Two thin feelers sweep outward from the front of a toy crab's shell, one each side. A child swings the claws by hand, and near the end of that swing a claw pushes right through the space where the feeler stands.
- Seat: a blind round hole, 1.25 mm in diameter and 1.6 mm deep, in the front face. Its axis points straight forward.
- From the hole's mouth, reach 12 to 20 mm to the side and no more than 6 mm forward.
- On the crab the feeler droops 12 degrees toward its tip; the hole is round, so the angle is set on assembly.
- Bend aside under the claw and spring back, without breaking or pricking a finger.
- The same piece must serve left and right.
- 200,000 a year.

Being pushed aside again and again rules out a brittle plastic. Black PA6 bends and recovers, and at 0.8 mm thick the strand is soft: bent to a radius of 10 mm, its surface strains by 0.4 / 10 = 4%.

The strand leaves the hole straight forward, then curves to 16 mm sideways and, at its furthest, 4.4 mm forward. The whole curve lies in one plane and the section is round, so the piece turned over is its own mirror image. One mould serves both sides, and the feeler can lie flat in the parting without a slide.

The root thickens to a plug of 1.1 mm, 1.6 mm long. It fills the hole's depth and leaves 0.075 mm all round for glue. The gate sits on the end of the plug, where the hole hides its mark.

The tip is a round bead of 1.6 mm, centred on the strand's end. Without it the strand would simply stop, in a square cut 0.8 mm across with a sharp rim that can prick. The bead lies in the same parting, and takes the reach to 16.8 mm, within the 20 allowed.

CAD program (CadQuery, mm):

```python
"""Feeler."""

import cadquery as cq

FEELER_D, FEELER_TIP_D, FEELER_PLUG_D, FEELER_PLUG_L = 0.8, 1.6, 1.1, 1.6
FEELER_PATH = [(0, 0), (1.6, -1.9), (8, -3.6), (16, -3.2)]

path = cq.Workplane("XY").spline(FEELER_PATH, tangents=[(0, -1), (1, 0.2)])
feeler = cq.Workplane("XZ").circle(FEELER_D / 2).sweep(path)

# the bead that blunts the tip
bead = cq.Workplane("XY").pushPoints(FEELER_PATH[-1:]).sphere(FEELER_TIP_D / 2)
plug = cq.Workplane("XZ").circle(FEELER_PLUG_D / 2).extrude(-FEELER_PLUG_L)

result = feeler.union(bead).union(plug)
```
